House the mains and control parts of an air conditioner's indoor unit, beside a coil that sweats. Places are (right, up) in mm on the plane of two fixing pillars at (2, −53) and (38, 74.5), which take 3.5 mm screws. From 20 mm in front of that plane all must fit a window 85 wide and 141 high, centred on (0, 0); the front limit is 40 mm. Inside go a circuit board of 74 x 86 mm with holes at 66 x 78, and a terminal block of 50 x 20 x 14 with holes 42 apart. A 9.5 mm mains cable comes forward from behind the plane at the lower right, just below the window, and wants bends of 30 mm radius or more; a bar with two screws 16 mm apart will grip it. A separate cover closes the front. The coil is on the left. It carries 100 V and must not spread fire. 200,000 a year.

Mains parts call for an insulating, self-extinguishing case, so this is flame-retardant ABS, injection moulded as an open tray of 82 x 138 x 33 mm with 2 mm walls.

One pillar is behind the tray and its screw goes through the floor. The other is above the window, so a thin ear reaches up to it behind the window's frame.

The board sits at the top and the terminal block below it, on bosses 6.5 mm high. The cable enters through a slot 12.5 mm wide across the lower right corner, at 45 degrees, so it sweeps in without a sharp bend. The bosses of its clamp end 1 mm below the top of the cable, which sets the grip.

Low-voltage leads leave by a notch at the top and mains leads at the bottom. The wall toward the coil has no opening. Two slots in the top wall and two pillars level with the rim hold the cover.

CAD program (OpenSCAD, mm):

```openscad
// Control box.

$fn = 96;

DRAFT = 0.6;
PILOT = 2.8;
CLEAR = 3.9;
SMALL_PILOT = 2.3;
BOX_W = 82;
BOX_H = 138;
BOX_D = 33;
BOX_T = 2;
LID_LIP = 5;
BOX_SCREWS = [[2, -53], [38, 74.5]];
LID_SCREWS = [[-31, -59], [29, -31]];
LID_TABS = [-14, 24];
BOARD_Y = 22;
STANDOFF = 8.5;
BOARD_HOLES = [for (x = [-33, 33], y = [-39, 39]) [x, y]];
BLOCK_AT = [-10, -34];
BLOCK_PITCH = 42;
SIGNAL_EXIT = -30;
MAINS_EXIT = -15;
LINK_D = 9.5;
CORD_AT = [20, -54];
CORD_TURN = -45;
CORD_PITCH = 16;
eps = 0.01;

function toward(start, length, angle) = start + length * [cos(angle), sin(angle)];

function about(middle, half) = [middle - half, middle + half];

// A block that narrows by the draft, downward unless turned otherwise, from its wide end centred on at.
module block(at, width, height, length, turn = [180, 0, 0], corner = 0) {
    narrowing = length * tan(DRAFT);
    translate(at)
        rotate(turn)
            if (corner > 0)
                hull()
                    for (x = about(0, width / 2 - corner), y = about(0, height / 2 - corner))
                        translate([x, y, 0])
                            cylinder(h = length, r1 = corner, r2 = corner - narrowing);
            else
                linear_extrude(height = length, scale = [1 - 2 * narrowing / width, 1 - 2 * narrowing / height])
                    square([width, height], center = true);
}

module peg(d, length, at, turn = [0, 0, 0]) {
    translate(at)
        rotate(turn)
            cylinder(h = length, r1 = d / 2, r2 = d / 2 - length * tan(DRAFT));
}

// A hollow pillar under z = 0 that ends in a screw boss: its outside and its bore.
function post_spread(length) = (length - 11) * tan(DRAFT);

module post_outside(length) {
    rotate_extrude()
        polygon([
            [0, 0], [3.6, 0], [3.7, -7], [6, -10],
            [6 + post_spread(length), 0.5 - length], [0, 0.5 - length]
        ]);
}

module post_bore(length) {
    rotate_extrude()
        polygon([
            [0, eps], [PILOT / 2 - 0.05, eps], [PILOT / 2 + 0.05, -9], [4, -12],
            [4 + post_spread(length), -length - 1], [0, -length - 1]
        ]);
}

module box_room() {
    block([0, 0, BOX_D + eps], BOX_W - 2 * BOX_T, BOX_H - 2 * BOX_T, BOX_D - BOX_T + eps, corner = 2);
}

BLOCK_SCREWS = [for (x = about(BLOCK_AT[0], BLOCK_PITCH / 2)) [x, BLOCK_AT[1]]];
BOX_BOSSES = concat([for (p = BOARD_HOLES) p + [0, BOARD_Y]], BLOCK_SCREWS);
CORD_SCREWS = [for (s = [-1, 1]) toward(CORD_AT, s * CORD_PITCH / 2, CORD_TURN + 90)];
CORD_Z = BOX_T + LINK_D - 1;
BOSSES = [[BOX_BOSSES, STANDOFF], [CORD_SCREWS, CORD_Z]];

// A slot through the box's lower rear corner, in line with the clamp, so that the link cable sweeps in on a wide bend.
module cord_inlet() {
    r = (LINK_D + 3) / 2;
    hull()
        for (along = about(25, 20 - r))
            translate(concat(toward(CORD_AT, along, CORD_TURN), [-eps]))
                cylinder(h = 9 + eps, r1 = r, r2 = r - 9 * tan(3.5));
}

// Low-voltage leads leave at the top, mains leads at the bottom; the wall toward the coil is shut.
module wire_notches() {
    for (exit = [[SIGNAL_EXIT, 1], [MAINS_EXIT, -1]])
        block([exit[0], exit[1] * BOX_H / 2, BOX_D + eps], 10, 10, 10 + eps);
}

module tab_slots() {
    for (x = LID_TABS)
        block([x, BOX_H / 2 + 1.5, BOX_D - LID_LIP + 0.9], 11, 3, 4, turn = [90, 0, 0]);
}

// ear for the upper screw
module ear() {
    translate([BOX_SCREWS[1][0] - 1, BOX_SCREWS[1][1] - 2, 0])
        linear_extrude(height = BOX_T)
            offset(r = 2)
                offset(delta = -2)
                    square([11, 14], center = true);
}

module shell() {
    difference() {
        union() {
            block([0, 0, BOX_D], BOX_W, BOX_H, BOX_D, corner = 4);
            ear();
        }
        box_room();
        wire_notches();
        tab_slots();
    }
}

module box() {
    difference() {
        union() {
            shell();
            for (group = BOSSES, p = group[0])
                peg(6, group[1] - 1, [p[0], p[1], 1]);
            for (p = LID_SCREWS)
                translate([p[0], p[1], BOX_D])
                    post_outside(BOX_D);
        }

        for (group = BOSSES, p = group[0])
            peg(SMALL_PILOT + 0.1, group[1] + 2 * eps, [p[0], p[1], group[1] + eps], [180, 0, 0]);

        for (p = LID_SCREWS)
            translate([p[0], p[1], BOX_D])
                post_bore(BOX_D);

        for (p = BOX_SCREWS)
            translate([p[0], p[1], -eps])
                cylinder(h = BOX_T + 2 * eps, d = CLEAR);

        cord_inlet();
    }
}

box();
```
